Each wheel of a field robot is sprung by an air shock that stands on a suspension link. This part joins the shock's lower eye to the link. Four are needed a year.

Datum: the centre of its seat on the link's flat top; x along the link, y across, z up.

- The shock's pin is an M8 bolt along y, 17 mm above the seat.
- The eye is 20 mm across and 19 mm wide, on a sleeve 20 mm long that the bolt clamps.
- The shock leans up to 50° either way along x. Its stem grows to 27 mm across at 23 mm from the pin.
- The link is 18 mm thick there, with 5.5 mm holes at (-11, -14) and (11, 14), open from below.
- Load: up to 2.4 kN along the shock.
- Dust and damp grass reach it.

A fork milled from one block of 6061-T6 carries the bolt on both sides, so the 2.4 kN splits evenly. On each 8 mm cheek that is 1,200 / (8 × 8) = 19 MPa under the bolt.

The slot is 20 mm wide to take the clamped sleeve. Its floor is 4 mm above the seat, which leaves 3 mm under the eye. The cheeks narrow toward a rounded top 11 mm above the pin, so the thick part of the stem passes them at full lean.

The link's holes lie under the middle of the cheeks, so M5 threads go up into solid metal, 9 mm deep. At 50° the sideways part of the load is 1.84 kN at 17 mm height, or 31 N m. Over the 34 mm long foot, that pulls the more loaded screw with about 1.1 kN at most.

The model, in CadQuery:

```python
"""Shock clevis."""

import cadquery as cq

PITCH = {2: 0.4, 3: 0.5, 4: 0.7, 5: 0.8, 6: 1, 8: 1.25, 10: 1.5, 12: 1.75, 16: 2}
LINK_T = 18
CLEVIS_UP = 26
CLEVIS_SCREWS = [(-11, -14), (11, 14)]
PLATE_T = 8
FORK_GAP = 20
PIVOT_HOLE = 8.2


def tap(body, mouths, d, depth):
    """Blind threads of this depth; the core hole runs two pitches further."""
    core, end = round(d - PITCH[d], 1), depth + 2 * PITCH[d]
    tool = (
        cq.Workplane("XZ")
        .polyline([(0, 0), (d / 2, 0), (d / 2, depth), (core / 2, depth), (core / 2, end), (0, end + 0.3 * core)])
        .close()
        .revolve(360, (0, 0, 0), (0, 1, 0))
    )
    for x, y in mouths:
        body = body.cut(tool.translate((x, y, 0)))
    return body


up, half = CLEVIS_UP - LINK_T / 2, FORK_GAP / 2 + PLATE_T
clevis = (
    cq.Workplane("XZ")
    .polyline([(17, 0), (17, up - 2), (7, up + 11), (-7, up + 11), (-17, up - 2), (-17, 0)])
    .close()
    .extrude(half, both=True)
)
clevis = clevis.edges("|Y").edges(">>Z[1]").fillet(6)
clevis = clevis.edges("|Y").edges(">Z").fillet(8)

clevis = clevis.cut(cq.Workplane("XY", origin=(0, 0, 4)).box(40, FORK_GAP, 36, centered=(True, True, False)))
clevis = clevis.cut(cq.Workplane("XZ", origin=(0, 0, up)).circle(PIVOT_HOLE / 2).extrude(half + 1, both=True))
clevis = tap(clevis, CLEVIS_SCREWS, 5, 9)

result = clevis
```
